A welding positioner's drive head stands on a box column, and this part joins the column to the bed. From the column's middle, the column measures 135 mm each way along the bed and 212 mm each way across it, in 10 mm plate, and is welded on. The bed offers a milled pad that reaches from -150 to +165 mm along and 265 mm to each side, with six M16 threads at -120, +5 and +130 mm along, 240 mm to each side. The joint carries about 4 kN of weight and up to 1,030 N m tipping it sideways when the drive starts a heavy load. The column must stand square after welding. One per positioner, 300 a year.

Welding will pull this plate out of flat, and the head's alignment depends on it. So it starts as 19 mm plate and its sole is milled after welding, which leaves 17.5 mm.

It is 310 x 530 mm and stays within the pad. The bolts lie 28 mm outside the column's faces, so a 30 mm washer clears the plate by 13 mm, with room for the weld and a spanner. The tipping moment is shared by three bolts a side, 480 mm apart: 1,030 / 0.48 / 3 = 0.7 kN each, little for M16.

Inside the column, a window of 190 x 344 mm takes out 9 kg of steel that carries nothing. It leaves a rim 40 mm wide measured from the column's outer faces, so the column's plates stand on solid metal.

S235 welds easily. The outline is cut from plate, and the 18 mm bolt holes are drilled with the facing, so they are true to the sole.

The model, in build123d:

```python
"""Head column foot. It is drawn sole up, with the column's middle at x = -950, y = 0."""

import math
from collections import namedtuple
from build123d import *

DRAFT = 1.5
STOCK = 3
PITCH = {3: 0.5, 4: 0.7, 5: 0.8, 6: 1, 8: 1.25, 10: 1.5, 12: 1.75, 14: 2, 16: 2}  # ISO 261 coarse
TAP_DRILL = {3: 2.5, 4: 3.3, 5: 4.2, 6: 5, 8: 6.8, 10: 8.5, 12: 10.2, 14: 12, 16: 14}
CLEAR = {3: 3.4, 4: 4.5, 5: 5.5, 6: 6.6, 8: 9, 10: 11, 12: 13.5, 14: 15.5, 16: 18}
T19 = 19.05
WAY = {sign + name: Vector(*axis) * int(sign + "1") for sign in "+-" for name, axis in zip("XYZ", ((1, 0, 0), (0, 1, 0), (0, 0, 1)))}


def spots(way, level, pairs):
    """Points at one level of an axis; each pair gives the other two coordinates, in the order x, y, z."""
    k = "XYZ".index(way[-1])
    return [Vector(*pair[:k], level, *pair[k:2]) for pair in pairs]


def grid(firsts, seconds):
    return [(a, b) for a in firsts for b in seconds]


def both(half, middle=0):
    return middle - half, middle + half


def facing(way, origin=(0, 0, 0)):
    """The plane at origin whose normal points that way."""
    return Plane(origin=origin, x_dir=(0, 1, 0) if way[-1] == "X" else (1, 0, 0), z_dir=WAY[way])


def oblong(a0, a1, b0, b1, r=0):
    return [(a0, b0, r), (a1, b0, r), (a1, b1, r), (a0, b1, r)]


def legs(corners):
    """Each corner (a, b, radius) with the unit vectors toward its two neighbours."""
    points = [Vector(c[0], c[1]) for c in corners]
    return [(p, (points[k - 1] - p).normalized(), (points[(k + 1) % len(points)] - p).normalized(), (*corners[k], 0)[2]) for k, p in enumerate(points)]


def outline(corners):
    """A face bounded by straight lines, with a tangent arc at each corner that has a radius."""
    if sum(a[0] * b[1] - a[1] * b[0] for a, b in zip(corners, corners[1:] + corners[:1])) < 0:
        corners = corners[::-1]
    arcs, edges = [], []
    for p, back, on, r in legs(corners):
        half = math.acos(max(-1, back.dot(on))) / 2
        arcs.append((p + back * (r / math.tan(half)), p + (back + on).normalized() * (r / math.sin(half) - r), p + on * (r / math.tan(half))) if r else (p,))
    for arc, following in zip(arcs, arcs[1:] + arcs[:1]):
        if len(arc) == 3:
            edges.append(Edge.make_three_point_arc(*arc))
        edges.append(Edge.make_line(arc[-1], following[0]))
    return Face(Wire(edges))


def prism(corners, axis, start, end, edge=0, slope=DRAFT):
    """An outline extruded along an axis from start to end, with draft, and its far edge rounded."""
    plane = facing(("+" if end > start else "-") + axis, spots(axis, start, [(0, 0)])[0])
    local = [(*tuple(plane.to_local_coords(p))[:2], (*c, 0)[2]) for p, c in zip(spots(axis, start, corners), corners)]
    with BuildPart() as feature:
        extrude(outline(local), amount=abs(end - start), dir=(0, 0, 1))
        if slope:
            draft(feature.faces().filter_by(Plane.XY, reverse=True), Plane.XY, slope)
        if edge:
            fillet(feature.faces().sort_by(Axis.Z)[-1].edges(), edge)
    return feature.part.moved(plane.location)


def slab(corners, axis, start, end, edge=0):
    return prism(corners, axis, start, end, edge, slope=0)


def spun(profile, axis="Z", centre=(0, 0)):
    """A profile of (radius, level, corner radius) revolved about an axis."""
    with BuildPart() as feature:
        revolve(Plane.XZ * outline(profile), axis=Axis.Z)
    return feature.part.moved(facing("+" + axis, spots(axis, 0, [centre])[0]).location)


Cut = namedtuple("Cut", "kind note way points size depth over opening fit lead", defaults=[0, 0, False, 0])


def faced(note, way, level, window, over=STOCK + 1):
    """A flat over the window (a0, a1, b0, b1)."""
    return Cut("face", note, way, spots(way, level, [window[::2], window[1::2]]), 0, 0, over)


def drilled(note, way, level, pairs, d, depth, over=0, fit=False):
    return Cut("drill", note, way, spots(way, level, pairs), d, depth, over, fit=fit)


def cutters(cut):
    """The room that one feature takes out."""
    r = cut.size / 2
    if cut.kind in ("face", "pocket"):
        plane = facing(cut.way, cut.points[0])
        far = plane.to_local_coords(cut.points[1])
        return [slab(oblong(0, far.X, 0, far.Y, cut.size), "Z", -cut.depth, cut.over).moved(plane.location)]
    if cut.kind == "tap":
        core, floor = TAP_DRILL[cut.size] / 2, -cut.depth - 3 * PITCH[cut.size]
        wall = [(r, 0), (r, -cut.depth), (core, -cut.depth), (core, floor)]
    elif cut.kind == "taper":
        wall = [(r + cut.lead, 0), (r, -cut.depth)]
    elif cut.lead:
        wall = [(r + cut.lead, 0), (r, -cut.lead), (r, -cut.depth)]
    else:
        wall = [(r, cut.over), (r, -cut.depth)]
    tool = spun([(0, wall[0][1]), *wall, (0, wall[-1][1])])
    return [tool.moved(facing(cut.way, p).location) for p in cut.points]


def machine(cuts):
    """Takes the features out of the part that is being built, one after the other."""
    for cut in cuts:
        add(cutters(cut), mode=Mode.SUBTRACT)


FACED_19 = 17.5
BED_HALF = 1100
BED_SIDE = 265
Column = namedtuple("Column", "pad foot x half top bolts")
HEAD = Column((-BED_HALF, -785), (-BED_HALF, -790), (-1085, -815), 212, 550, grid((-1070, -945, -820), both(240)))


def column_foot_cuts(column):
    return [faced("sole", "+Z", FACED_19, (*column.foot, *both(BED_SIDE)), 2), drilled("bolt holes", "+Z", FACED_19, column.bolts, CLEAR[16], T19)]


column = HEAD
corners = oblong(*column.foot, *both(BED_SIDE), 4)
thickness = FACED_19
round_holes = []
windows = [oblong(column.x[0] + 40, column.x[1] - 40, *both(column.half - 40), 20)]
cuts = column_foot_cuts(column)

with BuildPart() as plate:
    with BuildSketch():
        add(outline(corners)) if isinstance(corners, list) else Circle(corners / 2)
        for places, d in round_holes:
            with Locations(*places):
                Circle(d / 2, mode=Mode.SUBTRACT)
        for window in windows:
            add(outline(window), mode=Mode.SUBTRACT)
    extrude(amount=thickness)
    machine(cuts)

result = plate.part
```
